Design the curved side member of a zither's sound box. In mm, from the head/bass corner on the soundboard's top; x to the tail, y to the treble.
- It fills the frame between two panels, 4 to 29 below the origin, and bears endwise on block shoulders at x = 232 and 403.9. The rebates start at y = 210, with inside corners of 6 mm radius.
- Its outside follows the panels: a hollow arc from (223,239.1) to (280,238), lowest at about y = 234, then a bulge through (345,248) to (431.9,230).
- About 1.5 kN of compression from the strings, which run about 10 above the origin.
- Two braces, 10 wide and 12 high, end at y = 215, at x = 250 and 330, under the upper panel.
- 3 mm screws from above at x = 262.5 and 339.5, y = 219, reach 18 below the origin.
- 6 mm dowels pass through at (290,224) and (370,224).
- Yearly need: 3,000.

The curve could be steam-bent, but it is only 14 mm deep and the rail 172 mm long. Routing it from a planed maple board wastes little wood, needs no bending form and can't spring back.

The inside stays straight at y = 210, so the rail is about 24 mm wide at the hollow and 38 mm at the bulge. The grain runs lengthwise, along the load.

The weakest place is the brace seat at x = 250, which falls almost at the hollow. About 500 mm² are left there, and 1,500 N gives 3 MPa. The strings also bend the rail, as they run about 28 mm above the middle of this section: 42 N·m on a section modulus of about 1,800 mm³ adds 23 MPa at the top. Maple bears about 50 MPa along the grain, so the rail would carry these 26 MPa even without the glued panels, which take much of the bending.

The seats are 10.2 mm wide and run 3.5 mm beyond the brace ends, so that the cutter's round corners stay clear of the square braces. The rail's inner corners have 6 mm radii for the rebates. Dowel holes are 6.1 mm, right through; screw pilots are 2.1 mm. The outer curve is trimmed flush with both panels after gluing, then lacquered.

The part in CadQuery (millimetres):

```python
"""Treble rail."""

from math import radians, tan
import cadquery as cq

LENGTH, WIDTH = 448, 248
HEAD_W, TAIL_W = 97, 230
DIAGONAL, TAIL_SLANT = 32.5, 4
HORN_X, BULGE_X = 223, 345
WAIST = (280, 238)  # where the treble edge turns hollow
FRAME_T = 25
BOARD_T = 4
TAIL_BLOCK_W = 40
RAIL_W = 20
REBATE, REBATE_R, TREBLE_RAIL_X = 12, 6, 232  # the rails bear on rebates in the blocks
DOWEL_HOLE = 6.1
DOWELS = [(290, 224), (370, 224)]
SOUND_HOLE_X = 290
BRACE_W, BRACE_H, BRACE_OFF, BRACE_IN = 10, 12, 40, 5  # both ends are let into the rails
SEAT_PLAY, SEAT_R = 0.2, 3.5
ACTION_X = 301
HOLDER_H = 32
HOLDER_INSET = 1
HOLDER_SCREW, HOLDER_SCREW_L = (38.5, 10), 50
SCREW_PILOT = 2.1
RISE = tan(radians(DIAGONAL))
TAIL_X = LENGTH - TAIL_W * tan(radians(TAIL_SLANT))
BRACE_XS = [SOUND_HOLE_X + s * BRACE_OFF for s in (-1, 1)]
TREBLE_RAIL = (TREBLE_RAIL_X, TAIL_X - TAIL_BLOCK_W + REBATE, TAIL_W - RAIL_W, WIDTH + 1)
RAIL_PILOT_L = HOLDER_SCREW_L - HOLDER_H + 1
HOLDER_SCREWS = [(ACTION_X + s * HOLDER_SCREW[0], TAIL_W - HOLDER_INSET - HOLDER_SCREW[1]) for s in (-1, 1)]


def drill(d, depth):
    """A drilled hole with its 118 degree point, from 2 above the face."""
    return (
        cq.Workplane("XZ")
        .polyline([(0, 2), (0, -depth - d / 2 / tan(radians(59))), (d / 2, -depth), (d / 2, 2)])
        .close()
        .revolve(360, (0, 0), (0, 1))
    )


def outline():
    """The sound box between horn and tail, under its treble edge."""
    horn = (HORN_X, HEAD_W + HORN_X * RISE)
    return (
        cq.Workplane("XY", origin=(0, 0, -BOARD_T))
        .moveTo(HORN_X, 0)
        .lineTo(TAIL_X, 0)
        .lineTo(TAIL_X, TAIL_W)
        .threePointArc((BULGE_X, WIDTH), WAIST)
        .tangentArcPoint(horn, relative=False)
        .close()
        .extrude(-FRAME_T)
    )


def brace_seats(y):
    """Notches for the ends of the braces, in the rail whose inner face lies at y."""
    return (
        cq.Workplane("XY", origin=(0, 0, -BOARD_T))
        .pushPoints([(x, y) for x in BRACE_XS])
        .rect(BRACE_W + SEAT_PLAY, 2 * (BRACE_IN + SEAT_R))
        .extrude(-BRACE_H)
        .edges("|Z")
        .fillet(SEAT_R)
    )


x0, x1, y0, y1 = TREBLE_RAIL

# the corners at y0 are rounded to sit in the rebates
side = (
    cq.Workplane("XY", origin=(0, 0, -BOARD_T))
    .moveTo((x0 + x1) / 2, (y0 + y1) / 2)
    .rect(x1 - x0, y1 - y0)
    .extrude(-FRAME_T)
    .edges("|Z and <Y")
    .fillet(REBATE_R)
    .intersect(outline())
    .cut(brace_seats(y0))
)
side = side.faces(">Z").workplane(origin=(0, 0, 0)).pushPoints(DOWELS).hole(DOWEL_HOLE)
for x, y in HOLDER_SCREWS:
    side = side.cut(drill(SCREW_PILOT, RAIL_PILOT_L).translate((x, y, 0)))

result = side
```
